A hollow clamping ram, 400 mm in diameter, moves 900 mm in a 425 mm cylinder bore; this part shuts its open tail and guides it in the bore. Measured from the ram's end face, an M300 x 4 internal thread runs 60 mm inward, and the cylinder cap must meet the part 60 mm outward when the ram is fully back. Oil at 239 bar surrounds the ram and must stay out of the hollow, while up to 57 l/s has to pass from one side of the part to the other. The tail weighs about 3 kN. A sticking mould adds a tilting moment of 60 kN m, shared with a front bush whose middle comes within 118 mm of this part's. It is fitted from the rear of the bore, 120 times a year.

The part must plug, guide and let oil by, so I turn one piece of ductile iron. Its 60 mm body measures 424.85 mm, which leaves 0.15 mm in the bore, and a 45 mm threaded spigot enters the ram. Together they make a plug 105 mm thick; 239 bar across 300 mm bends it to about 60 N/mm².

An O-ring groove in the face keeps the hollow dry. Eight milled flutes give about 15,000 mm², but the ram's end covers half of that, so 57 l/s passes at about 7.6 m/s, which has to be tested. They stop 10 mm outside the groove.

The flutes cost guiding surface. At the shortest guide spacing the moment becomes about 510 kN, and two lands carry it at roughly 60 N/mm². That is the weak point, to be tested with thin moulds. Two 16 mm holes in the rear take a fitting bar or eye bolts.

CAD program (build123d, mm):

```python
"""Guide piston."""

import math
from itertools import count
from build123d import *

X, Y, Z = Vector(1, 0, 0), Vector(0, 1, 0), Vector(0, 0, 1)
CUT = Mode.SUBTRACT


def plane(axis, at):
    return {"x": Plane.YZ.offset(at), "y": Plane.XZ.offset(-at), "z": Plane.XY.offset(at)}[axis]


def circle_of(diameter, count, start=0):
    turns = [math.radians(start + 360 * k / count) for k in range(count)]
    return [(diameter / 2 * math.cos(a), diameter / 2 * math.sin(a)) for a in turns]


def outline(points):
    """A closed sketch through corners (u, v) or (u, v, radius)."""
    with BuildSketch(mode=Mode.PRIVATE) as sketch:
        Polygon(*[p[:2] for p in points], align=None)
        for u, v, *radius in points:
            if any(radius):
                fillet(sketch.vertices().sort_by_distance((u, v, 0))[0], radius[0])
    return sketch.sketch


def pad(axis, sketch, start, end, mode=Mode.ADD):
    extrude(plane(axis, min(start, end)) * sketch, amount=abs(end - start), dir={"x": X, "y": Y, "z": Z}[axis], mode=mode)


def boss(axis, diameter, start, end, centres=((0, 0),), mode=Mode.ADD):
    with BuildSketch(mode=Mode.PRIVATE) as sketch, Locations(*centres):
        Circle(diameter / 2)
    pad(axis, sketch.sketch, start, end, mode)


def bore(axis, diameter, start, end, centres=((0, 0),)):
    boss(axis, diameter, start, end, centres, CUT)


def turned(axis, profile, mode=Mode.ADD):
    """A solid of revolution about x or z through (position, diameter) or (position, diameter, corner radius)."""
    rows = [(profile[0][0], 0), *profile, (profile[-1][0], 0)]
    corners = [(at, d / 2, *r) if axis == "x" else (d / 2, at, *r) for at, d, *r in rows]
    revolve(Plane.XZ * outline(corners), Axis.X if axis == "x" else Axis.Z, mode=mode)


def ring_room(axis, inside, outside, start, end, centres=((0, 0),)):
    """A groove of rectangular section."""
    with BuildSketch(mode=Mode.PRIVATE) as sketch, Locations(*centres):
        Circle(outside / 2)
        Circle(inside / 2, mode=CUT)
    pad(axis, sketch.sketch, start, end, CUT)


def face_groove(ring, inward):
    """Inside, outside, mouth and floor of the groove for an O-ring (inside, cord) that seals on a face at 0, squeezed by a fifth."""
    inside, cord = ring
    return inside - 0.6 * cord, inside + 2 * cord, 0, inward * 0.8 * cord


RAM_BORE = 300
GUIDE_PISTON_L = 60
CYLINDER_BORE = 425
PISTON_RING = (330, 5)
GUIDE_PISTON = [(-GUIDE_PISTON_L, CYLINDER_BORE - 4), (5 - GUIDE_PISTON_L, CYLINDER_BORE - 0.15), (0, CYLINDER_BORE - 0.15), (0, RAM_BORE - 6), (8, RAM_BORE - 6), (8, RAM_BORE), (42, RAM_BORE), (45, RAM_BORE - 6)]
FLUTE_D, FLUTES = 85, circle_of(CYLINDER_BORE + 20, 8)

with BuildPart() as piston:
    turned("x", GUIDE_PISTON)
    ring_room("x", *face_groove(PISTON_RING, -1))
    bore("x", FLUTE_D, -GUIDE_PISTON_L, 0, FLUTES)  # the oil passes through them
    bore("x", 16, -GUIDE_PISTON_L, 30 - GUIDE_PISTON_L, circle_of(240, 2))  # for the fitting bar and eye bolts

result = piston.part
```
